Holds a 24 V service socket and its terminals on the outside of a meal cabinet. 100 a year.

- It stays for good on the cabinet's 1.5 mm steel front.
- Datum: a point on that wall; x runs toward the cabinet's corner. The wall begins to round off at x = 45.5, and there is room up to 47. A robot that docks there passes at x = -58. Height is free for 95 mm up and down.
- Socket: 22 mm thread with nut, 20 mm deep, at -16, -8 (x, height). It faces outward.
- Behind it the wall has a 44 mm hole, the only way in for nut, terminals and leads.
- Terminal block: 24 x 30 x 14 mm at 6, 56, with four M3 threads on 14 x 20.
- Up to 50 mm may stand out from the wall.
- Spills and wiping; hands touch it.

The box is a pan of 1.2 mm DC01, laser cut and folded on four sides, which welds to the cabinet's steel and takes the same coat. Pressing would need a tool that 100 a year don't repay. Folding alone leaves the pan's four corners open: the sides stop 2.4 mm short of each, and a slot 1.7 mm wide from the face to the wall lets spills in to the terminals. So all four corners are welded shut over their full 45 mm and ground as round as the bends, ahead of the tumbling. The slot is wider than the sheet is thick, so it is filled with rod over a copper bar held inside the pan.

It is 92 mm wide, so one side ends where the wall begins to round off and the other stays 12 mm clear of the robot. It is 166 mm high. At 45 mm deep it leaves about 25 mm behind the socket's body, where the leads turn and fingers work the nut through the wall's hole.

The socket's hole is 22.3 mm and stands straight in front of the 44 mm hole. The terminal block also comes in that way: its diagonal is 38 mm. It is then moved up behind the face and held from outside by four M3 screws in 3.4 mm holes, because nobody can reach its back with a driver. The box is tumbled before it is welded to the cabinet, since hands touch its edges.

The model, in CadQuery:

```python
"""Corner box."""

import cadquery as cq

CLEAR = {2.5: 2.9, 3: 3.4, 4: 4.5, 5: 5.5, 6: 6.6, 8: 9}
CORNER_BOX = (92, 166, 45)
CORNER_T = 1.2
CORNER_SOCKET = (22, -16, -8)
TERMINALS_AT = (6, 56)
TERMINAL_SCREWS = (14, 20)


def pan_body(wide, high, deep, edge):
    """A block on z = 0, round at all edges but the lowest."""
    return cq.Workplane("XY").box(wide, high, deep, centered=(True, True, False)).edges("|Z or >Z").fillet(edge)


def make_pan(wide, high, deep, thickness, radius):
    """A sheet with its four sides folded down from z = deep, and its corners welded shut and ground round."""
    return pan_body(wide, high, deep, radius + thickness).cut(
        pan_body(wide - 2 * thickness, high - 2 * thickness, deep - thickness, radius)
    )


wired = True

top = cq.Workplane("XY", origin=(0, 0, CORNER_BOX[2]))

box = (
    make_pan(*CORNER_BOX, CORNER_T, CORNER_T)
    .copyWorkplane(top)
    .pushPoints([CORNER_SOCKET[1:]])
    .hole(CORNER_SOCKET[0] + 2 * 0.15)
)
if wired:
    box = (
        box.copyWorkplane(top)
        .center(*TERMINALS_AT)
        .rarray(*TERMINAL_SCREWS, 2, 2)
        .hole(CLEAR[3])
    )

result = box
```
